- Fixes a small fuel cup under a stove's burner tube, and at the same time clamps a fuel elbow inside that tube.
- Datum: the tube's foot. Its M12 x 1 thread runs 8.5 mm up from there, cut on one side by a 3.6 mm slot.
- The elbow's flat underside, 10.2 mm across inside its chamfer, is 6.5 mm above the foot. It must be pressed upward firmly before anything else touches.
- The cup's floor is 0.6 mm stainless sheet. It has to stay leak-tight, since burning fuel stands in it.
- Users undo it by hand for cleaning.
- Flame, soot and rain.
- 50,000 a year.

A pierced floor could leak burning fuel, so the stud is welded on the unpierced sheet by capacitor discharge. That calls for stainless 304, like the cup. At this volume it is cold headed and its thread rolled, which wastes no bar. A plain flat could not start the discharge, so an ignition tip 0.75 mm across and 0.8 mm long stands at the middle of the neck's weld face; it is headed with the rest and burns away in the weld. The weld also melts about 0.3 mm off the neck. Headed only 2.2 mm high, the neck would leave the cup's floor only 0.1 mm short of the tube's foot. So it is headed 2.5 mm high, the tip not counted, to end at 2.2 mm.

Once welded, the stud is 6.9 mm long. It meets the elbow while the cup's floor is still 0.4 mm below the tube's foot, so all the clamping force goes into the elbow.

The neck, 9 mm across and by then 2.2 mm high, keeps the weld away from the thread. Above it 4.7 mm of M12 x 1 is left, nearly five turns including the 0.6 mm lead chamfer. That is enough for a hand-tight joint.

The model, in CadQuery:

```python
"""Cup stud. Its neck is welded on the cup's unpierced floor, and keeps the thread off the weld.

Z points up from the neck's weld face once welded, which sits 0.4 mm below the tube's foot when the cup is tight.
What is headed below Z = 0 melts or burns away in the weld.
"""

import cadquery as cq

FOOT_THREAD = 12
STUD_H, STUD_CHAMFER, STUD_NECK_D, STUD_NECK_H = 6.9, 0.6, 9, 2.2  # heights once welded
WELD_LOSS, TIP_D, TIP_H = 0.3, 0.75, 0.8  # the neck's melted end, and the ignition tip

result = (
    cq.Workplane("XY", origin=(0, 0, -WELD_LOSS))
    .circle(STUD_NECK_D / 2)
    .extrude(WELD_LOSS + STUD_NECK_H)
    .faces(">Z")
    .workplane()
    .circle(FOOT_THREAD / 2)
    .extrude(STUD_H - STUD_NECK_H)
    .faces(">Z")
    .edges()
    .chamfer(STUD_CHAMFER)
    .faces("<Z")
    .workplane()
    .circle(TIP_D / 2)
    .extrude(TIP_H)
)
```
